A small catch swings 14° on the tip of a server's die-cast handle, and this pin is its pivot and keeps it on. The pin sits fast in a 3.0 mm bore through a zinc tongue 1.6 mm thick; above a 0.1 mm gap lies the catch, 2.4 mm thick, with a 3.25 mm bore and a recess 5.4 mm wide and 0.9 mm deep in its top, which nothing may stand out of. Someone pulling at the locked handle can load the pin sideways with 100 N, and 50,000 are needed a year.

A plain headed pin does both jobs, and cold heading makes it in one blow from C10C steel. Zinc plating protects it.

The shank is 3.04 mm thick, so it presses into the tongue with 0.04 mm of interference, helped by a knurl there, which is rolled on after heading and isn't drawn in the program. In the catch the same diameter leaves 0.21 mm for free turning.

The shank is 3.3 mm long. From the tongue's underside that puts the head 0.1 mm above the recess floor, so the catch can't be clamped. The head is 5 mm wide and 0.6 mm high: it covers the bore's edge and stays inside the recess even when the gap under the catch closes. When the catch sinks onto the tongue, its top is 1.6 + 2.4 = 4.0 mm above the tongue's underside and the head's is 3.3 + 0.6 = 3.9 mm, so the head stays 0.1 mm below the top. A head 0.8 mm high would be flush only while the gap stays open, and would stand 0.1 mm out of the recess once the gap closes.

At 100 N the shear stress is 100 / 7.3 = 14 MPa. The catch loads the pin 1.65 mm above the tongue's middle, so the edge of the bore sees about 100 / (3 × 1.6) + 6 × 165 / (3 × 1.6²) = 150 MPa. Die-cast zinc should bear that, but the short grip has to be tested.

CAD program (CadQuery, mm):

```python
"""Catch pin."""

import cadquery as cq

CATCH_PIN_D = 3
PIN_SHANK = 3.3
PIN_HEAD = (5, 0.6)

result = (
    cq.Workplane("XY")
    .circle((CATCH_PIN_D + 0.04) / 2)
    .extrude(PIN_SHANK)
    .union(cq.Workplane("XY", origin=(0, 0, PIN_SHANK)).circle(PIN_HEAD[0] / 2).extrude(PIN_HEAD[1]))
)
```
